- 3,000 a year are needed of the oval hub that a motor turns inside a thin ball bearing, at up to 4,800 rpm, to spring a flexible gear.
- Datum: the plane where the bearing's inner ring stops, z = 0, with the front positive. Angles run anticlockwise from the keyway, seen from the front.
- That ring is 58.93 mm in bore, 1.9 thick and 8.64 wide, with 0.02 mm radial play across the diameter. It must sit 0.35 out on the long axis, at 110°, and 0.35 in on the short one.
- The bearing's cage, 65.8 mm inside, turns at its own speed behind the ring.
- Motor shaft: 19 mm, with a 6 mm key, 21.8 across. It alone centres the hub.
- Front face: four M5 threads on a 36 mm circle, the first at 50°.
- Torque is 4.2 N m at peak; thrust is 220 N either way.
- Greased.

One solid piece carries bore and oval, so both can be ground true to each other. It is turned from 42CrMo4 bar, already quenched and tempered, then tapped and broached for the key.

The oval is made for a 58.95 mm circle, 0.02 over the ring's bore. That takes up the bearing's play without changing the stroke. It stretches the ring to about 70 MPa and grips with over 700 N, against 220 N of thrust. Half axes are 29.825 and 29.125 mm.

Behind the ring stands a 62 mm shoulder. It stays just inside the ring's outside on the short axis (31.0 mm radius) and well clear of the cage. An undercut of 57.6 mm, 1.1 wide, lets the grinding wheel run out, since it lies below even the short axis.

The hub is 14 mm long, flush with the ring in front and 5.36 behind it, which gives the shaft more length than the ring alone would.

The model, in build123d:

```python
"""Cam. Here z = 0 is its back face; the brief's datum, where the ring stops, is at z = 5.36."""

from build123d import *

EDGE, SMALL_EDGE = 0.5, 0.3  # chamfers on rims, pilots and bores
HOLE_EDGE = 0.2  # chamfer on the mouths of holes
BOLT_D = 5
STROKE = 0.35  # the cam bends the flexspline so far out on its long axis and in on its short one
CAM_D = 58.93
WAVE_INNER_W = 8.64
WAVE_PLAY = 0.02  # radial play as bought, across the diameter
CAM_T, SHOULDER_D = 14, 62
SHOULDER_T = CAM_T - WAVE_INNER_W
CAM_GRIP = WAVE_PLAY  # 70 MPa in the ring; holds some 750 N against 220 N of thrust at peak torque
UNDERCUT_D, UNDERCUT_W = 57.6, 1.1  # the wheel's run-out at the shoulder
SHAFT_D, KEY_W, KEY_ACROSS = 19, 6, 21.8  # H7 bore and DIN 6885 keyway for the motor's shaft
CAM_CIRCLE, CAM_HOLES = 36, 4
CAM_HOLE_START, CAM_LONG_AXIS = 50, 110  # from the keyway


def oval(d):
    """Half axes of a ring of diameter d that the cam has bent."""
    return d / 2 + STROKE, d / 2 - STROKE


with BuildPart() as cam:
    with BuildSketch():
        Circle(SHOULDER_D / 2)
    extrude(amount=SHOULDER_T)
    chamfer(cam.edges().sort_by(Axis.Z)[0], EDGE)
    with BuildSketch(Plane.XY.offset(SHOULDER_T)):
        Circle(UNDERCUT_D / 2)
    extrude(amount=UNDERCUT_W)
    with BuildSketch(Plane.XY.offset(SHOULDER_T + UNDERCUT_W)):
        Ellipse(*oval(CAM_D + CAM_GRIP), rotation=CAM_LONG_AXIS)
    extrude(amount=WAVE_INNER_W - UNDERCUT_W)
    chamfer(cam.edges().sort_by(Axis.Z)[-1], SMALL_EDGE)
    Hole(SHAFT_D / 2)
    chamfer([e for e in cam.edges().filter_by(GeomType.CIRCLE) if abs(e.radius - SHAFT_D / 2) < 1e-6], SMALL_EDGE)
    with Locations((0, 0, CAM_T)), PolarLocations(CAM_CIRCLE / 2, CAM_HOLES, CAM_HOLE_START):
        CounterSinkHole(BOLT_D / 2, BOLT_D / 2 + HOLE_EDGE, counter_sink_angle=90)
    with BuildSketch():
        Rectangle(KEY_ACROSS - SHAFT_D / 2, KEY_W, align=(Align.MIN, Align.CENTER))
    extrude(amount=CAM_T, mode=Mode.SUBTRACT)

result = cam.part
```
